We need the cross member at the stern of an underwater vehicle. It ties the two side plates together and carries the trim weights. Take the middle of its top face as datum.

- Side plates: inner faces 1,009.2 mm apart. Their screws enter separate end blocks, which will be made to suit your section. Each block has an M8 thread in its top, 16 mm in from the plate.
- Two lead weights, 16 kg each, 220 mm across the vehicle, 130 fore and aft, 50 high. Centres 250 mm to each side and 22 mm aft. Each has two 9 mm holes, 60 mm either side of its centre.
- One zinc anode, 0.7 kg, 120 x 45 x 20, at the datum, with 9 mm holes 35 mm either side.

Allow three times these weights when the vehicle is set down on deck. It works in sea water to 1,000 m. Twelve a year.

The weights decide the width more than the strength. Their rear edges lie 22 + 65 = 87 mm aft of the middle, so I take a stock box section 177.8 mm wide, which reaches 88.9. It is 44.45 mm high with a 3.175 mm wall, in 6061-T6, sawn to 1,009.2 mm and drilled in a jig.

Each weight bends it by 157 N x 255 mm. With the anode and the factor of three that makes about 125 N·m, or under 7 MPa.

A bolt through both walls would squeeze the hollow section. So each weight and anode bolt clamps the upper wall alone, through a 9 mm hole. Below each stands a 20 mm hole in the lower wall, which lets in the socket for the nut. These six holes also let the sea in, so the depth puts no pressure on the walls. But the weights, the anode and the screws cover all the holes that they need in the upper wall. With those alone, about 6 litres of air would stay inside, which lift some 6 kg near the surface and shrink with depth, so the trim would shift. So the upper wall has two open 9 mm holes to let the air out, 420 mm either side of the middle and on the centre line, clear of the weights. One 9 mm hole near each end takes the end block's screw.

CAD program (FreeCAD, mm):

```python
"""Rear beam. The origin is in the middle of the section, 22.225 mm below the datum; x runs across the vehicle, y aft and z up."""

import FreeCAD as App
import Part
from FreeCAD import Vector

BOTH = (-1, 1)
half_width = 530
plate_t = 25.4
inner = half_width - plate_t
wall, beam_r = 3.175, 0.8  # of the box beams
beam_w, beam_h = 177.8, 44.45
plug_screw_x = inner - 16


def box_beam(w, h, holes):
    beam = Part.makeBox(2 * inner, w, h, Vector(-inner, -w / 2, -h / 2))
    beam = beam.makeFillet(beam_r, [e for e in beam.Edges if e.BoundBox.XLength > inner])
    beam = beam.cut(Part.makeBox(2 * inner, w - 2 * wall, h - 2 * wall, Vector(-inner, wall - w / 2, wall - h / 2)))
    return beam.cut(holes)


def top_holes(points, h, d):
    return [Part.makeCylinder(d / 2, wall + 2, Vector(x, y, h / 2 - wall - 1)) for x, y in points]


def bolt_holes(points, h, d, access):
    """A bolt clamps the upper wall alone; its tool comes through the lower one, where the beam also floods."""
    solids = top_holes(points, h, d)
    for x, y in points:
        solids.append(Part.makeCylinder(access / 2, wall + 2, Vector(x, y, -h / 2 - 1)))
        # 0.5 mm chamfer at the mouth, carried on 1 mm below the beam
        solids.append(Part.makeCone(access / 2 + 1.5, access / 2, 1.5, Vector(x, y, -h / 2 - 1)))
    return solids


plug_screws = [(s * plug_screw_x, 0) for s in BOTH]
ballast_x, ballast_y, ballast_screw_x, anode_screw_x = 250, 22, 60, 35
ballast_screws = [(s * ballast_x + t * ballast_screw_x, ballast_y) for s in BOTH for t in BOTH]
anode_screws = [(s * anode_screw_x, 0) for s in BOTH]
vents = [(s * 420, 0) for s in BOTH]  # they stay open, and let the air out as the beam floods
rear_beam_holes = top_holes(plug_screws + vents, beam_h, 9) + bolt_holes(ballast_screws + anode_screws, beam_h, 9, 20)

result = box_beam(beam_w, beam_h, rear_beam_holes)
Part.show(result)
```
